- Ties one end of a toothed belt to a carriage; 600 a year.
- Datum (mm): carriage's middle, x toward the pull; y from the centre; z from the base's underside.
- Carriage: end face x 50; seat z 49 from x 34 to 50, with M4 threads at x 41, y ±5.5.
- Belt: HTD 5M, 15 wide, on edge at z 25.5 to 40.5. Its last six teeth, x 52.5 to 77.5, point to +y from a face at y −11.4.
- A 10° wedge, put in from above, presses on the belt's back. Its slope meets y −20.6 at z 41; M3 screws at x 57 and 73, y −15.5 pull it down.
- Pull: 300 N, from 200 N belt tension at 40 °C and 100 N motor peak.
- Room: z 19.8 up; y −25 to 9 below z 42, ±20 above. A steel strip passes at z 55.3 over x 80.

The belt ends beside the carriage's end face, but the only seat is 16 mm above the belt's middle. So the anchor is a block hung on a tab, milled from 6061-T6.

- **Teeth.** Six grooves of 1.6 mm radius at 5 mm pitch hold the belt by its shape: 300/6 = 50 N a tooth.
- **Pocket.** It is open at the top, so the belt can be clamped from above. Its outer wall leans 10° to match the wedge, and the 4.8 mm floor carries the wedge's threads.
- **Tab.** The pull acts about 18.7 mm below its middle and bends it with 300 × 18.7 = 5.6 N·m. Through the two countersinks about 43 mm³ of section modulus is left, so this bending gives about 130 MPa, about half of what 6061-T6 bears before it yields. The tab is 5.5 mm thick.
- **Top.** It ends at z 54.5, 0.8 mm under the strip at x 80. The screw heads are sunk.
- **Side.** The block stops at y 8, inside its room.

The part in build123d (millimetres):

```python
"""Far belt anchor. A wedge presses the belt's last six teeth into the grooves."""

from math import pi, radians, tan
from build123d import *

CLEARANCE = {2.5: 2.7, 3: 3.4, 4: 4.5, 5: 5.5, 6: 6.6}
SUNK_HEAD = 2.24  # ISO 10642, in thread diameters
CARRIAGE_L = 100
CARRIAGE_Y = 23.5
END_X = CARRIAGE_L / 2
NECK_X = 34
SEAT_Z = 49
BELT_PITCH = 5
BELT_W = 15
BELT_Z = 33
CORD_OFFSET = 0.57
TOOTH_SINK = 0.6
GAP_R = 1.6
TEETH = 15
LEAD = TEETH * BELT_PITCH
PULLEY_R = LEAD / (2 * pi) - CORD_OFFSET
ANCHOR_X, ANCHOR_Y, ANCHOR_Z, ANCHOR_SCREW = 80, 8, (20.5, 54.5), (41, 5.5)
ANCHOR_TAB = [(NECK_X + 1, 11, 2), (44, 11), (47, ANCHOR_Y, 6.5), (ANCHOR_X, ANCHOR_Y)]
ANCHOR_FLOOR = BELT_Z - BELT_W / 2 - 0.2
ANCHOR_GROOVES = [(END_X + (k + 0.5) * BELT_PITCH, TOOTH_SINK - PULLEY_R) for k in range(6)]
WEDGE_X = 65
WEDGE_Z = (27, 41)
WEDGE_BACK = 20.6
WEDGE_ANGLE = 10
WEDGE_SCREW_X = 8
WEDGE_SCREW_Y = 15.5
X, Y, Z = Vector(1, 0, 0), Vector(0, 1, 0), Vector(0, 0, 1)
ON_FACE = (Align.CENTER, Align.CENTER, Align.MIN)
BOTH = (-1, 1)


def facing(at, way):
    """A place whose z axis points that way."""
    return Plane(origin=at, z_dir=way, x_dir=Y if abs(way.X) else X).location


def across(x):
    """The sketch plane at x; it is drawn on in (y, z)."""
    return Plane.YZ.offset(x)


def holes(places, way, d, depth, counterbore=None, countersink=None):
    """Holes that enter at the places and run that way; counterbore is (diameter, depth)."""
    with Locations(*[facing(at, way) for at in places]):
        Cylinder(d / 2, depth, align=ON_FACE, mode=Mode.SUBTRACT)
        if counterbore:
            Cylinder(counterbore[0] / 2, counterbore[1], align=ON_FACE, mode=Mode.SUBTRACT)
        if countersink:
            Cone(countersink / 2, d / 2, (countersink - d) / 2, align=ON_FACE, mode=Mode.SUBTRACT)


def symmetric(corners):
    """The corners, completed about u = 0."""
    return [*corners, *[(-c[0], *c[1:]) for c in reversed(corners)]]


def outline(corners, mirrored=False):
    """A face through corners (u, v) or (u, v, radius)."""
    if mirrored:
        corners = symmetric(corners)
    face = Face(Wire.make_polygon([c[:2] for c in corners]))
    for u, v, radius in (c for c in corners if len(c) == 3):
        face = face.fillet_2d(radius, [face.vertices().sort_by_distance((u, v))[0]])
    return face if face.normal_at().Z > 0 else -face


def wedge_y(z):
    return -WEDGE_BACK + (WEDGE_Z[1] - z) * tan(radians(WEDGE_ANGLE))


def anchor_top():
    """The tab that lies on the carriage, and the nose over the belt's clamp."""
    return [*ANCHOR_TAB, *[(x, -y, *radius) for x, y, *radius in reversed(ANCHOR_TAB)]]


(bottom, top), mouth = ANCHOR_Z, WEDGE_Z[1]
with BuildPart() as anchor:
    with BuildSketch(across(END_X)):
        add(outline([(-CARRIAGE_Y, bottom), (ANCHOR_Y, bottom), (ANCHOR_Y, SEAT_Z), (-ANCHOR_Y, SEAT_Z), (-ANCHOR_Y, mouth), (-PULLEY_R, mouth),
                     (-PULLEY_R, ANCHOR_FLOOR), (wedge_y(ANCHOR_FLOOR), ANCHOR_FLOOR), (wedge_y(mouth), mouth), (-CARRIAGE_Y, mouth)]))
    extrude(amount=ANCHOR_X - END_X)
    with BuildSketch(Plane.XY.offset(SEAT_Z)):
        add(outline(anchor_top()))
    extrude(amount=top - SEAT_Z)
    holes([(*at, mouth) for at in ANCHOR_GROOVES], -Z, 2 * GAP_R, mouth - ANCHOR_FLOOR)
    holes([(ANCHOR_SCREW[0], s * ANCHOR_SCREW[1], top) for s in BOTH], -Z, CLEARANCE[4], top - SEAT_Z, countersink=4 * SUNK_HEAD)
    holes([(WEDGE_X + s * WEDGE_SCREW_X, -WEDGE_SCREW_Y, bottom) for s in BOTH], Z, 3, ANCHOR_FLOOR - bottom)

result = anchor.part
```
